Design the wheel that takes drive from a hardened 10-tooth, module 0.4 pinion (shift +0.4) and turns 4.6 times slower, 11.05 mm away, in the gearbox of a small robot servo. It is fixed on a hardened steel hub ground to 7.021 to 7.030 mm, and must deliver 1.27 N m to it when the servo stalls, with no key. Above the shoulder of that hub there is 2.15 mm of height before the thrust face, the mating teeth cover the first 2.1 mm of it, and a 6.7 mm shaft collar turns 13.0 mm from the wheel's axis. Greased, about 86 rpm, 50,000 a year.

The ratio gives 46 teeth, and stall puts 1.27 N m / 9.2 mm = 138 N on them. At 2.0 mm of face and module 0.4, with a form factor near 0.28, that is about 600 MPa. Brass yields near 300, so the wheel is case-hardened steel, turned and hobbed.

Plain module 0.4 gears would stand 11.2 mm apart. A shift of -0.75 brings them to 11.05 mm while the pinion keeps its positive shift. The tips end at 18.5 mm across, 0.39 mm clear of the collar.

The wheel is a flat disc with a 7 mm bore, ground to H6 after hardening. The hub then has 0.012 to 0.030 mm of interference. At the loose end friction holds about 1.8 N m, and the grinding keeps the teeth true to the hub. Chamfers of 0.15 mm at both mouths lead the hub in.

The model, in CadQuery:

```python
"""Third wheel."""

import math
import cadquery as cq

PRESSURE_ANGLE = 20
THIRD_WHEEL = dict(module=0.4, teeth=46, shift=-0.75, topping=0.1, backlash=0.018)


def tip_radius(gear):
    return gear["module"] * (gear["teeth"] / 2 + 1 + gear["shift"] - gear["topping"])


def root_radius(gear):
    return gear["module"] * (gear["teeth"] / 2 - 1.25 + gear["shift"])


THIRD_FACE = 2.0
BORE_CHAMFER = 0.15
THIRD_HUB = 7.0


def gear_outline(gear):
    """Involute spur teeth, one of them centred on +x."""
    module, teeth = gear["module"], gear["teeth"]
    pressure = math.radians(PRESSURE_ANGLE)
    pitch, root, tip = module * teeth / 2, root_radius(gear), tip_radius(gear)
    base = pitch * math.cos(pressure)
    thickness = module * (math.pi / 2 + 2 * gear["shift"] * math.tan(pressure)) - gear["backlash"]

    def point(radius, side, turn=0.0):
        roll = math.acos(min(base / radius, 1))
        angle = turn + side * (thickness / (2 * pitch) + math.tan(pressure) - pressure - math.tan(roll) + roll)
        return radius * math.cos(angle), radius * math.sin(angle)

    start = max(base, root)
    radii = [start + (tip - start) * (k / 5) ** 1.5 for k in range(6)]
    step = 2 * math.pi / teeth
    outline = cq.Workplane("XY").moveTo(*point(root, -1))
    for k in range(teeth):
        turn = k * step
        rising = [point(radius, -1, turn) for radius in radii]
        falling = [point(radius, 1, turn) for radius in reversed(radii)]
        if root < base:
            outline = outline.lineTo(*rising[0])
        outline = (
            outline.spline(rising[1:], includeCurrent=True)
            .threePointArc((tip * math.cos(turn), tip * math.sin(turn)), falling[0])
            .spline(falling[1:], includeCurrent=True)
        )
        if root < base:
            outline = outline.lineTo(*point(root, 1, turn))
        middle = turn + step / 2
        outline = outline.threePointArc(
            (root * math.cos(middle), root * math.sin(middle)), point(root, -1, turn + step)
        )
    return outline.close()


def chamfered_bore(diameter, z0, z1, lead=BORE_CHAMFER):
    """A bore with a lead-in at each mouth."""
    radius = diameter / 2
    return (
        cq.Workplane("XZ")
        .polyline([(0, z0), (radius + lead, z0), (radius, z0 + lead), (radius, z1 - lead), (radius + lead, z1), (0, z1)])
        .close()
        .revolve(360, (0, 0, 0), (0, 1, 0))
    )


gear = THIRD_WHEEL
face = THIRD_FACE
bore = THIRD_HUB

result = gear_outline(gear).extrude(face).cut(chamfered_bore(bore, 0, face))
```
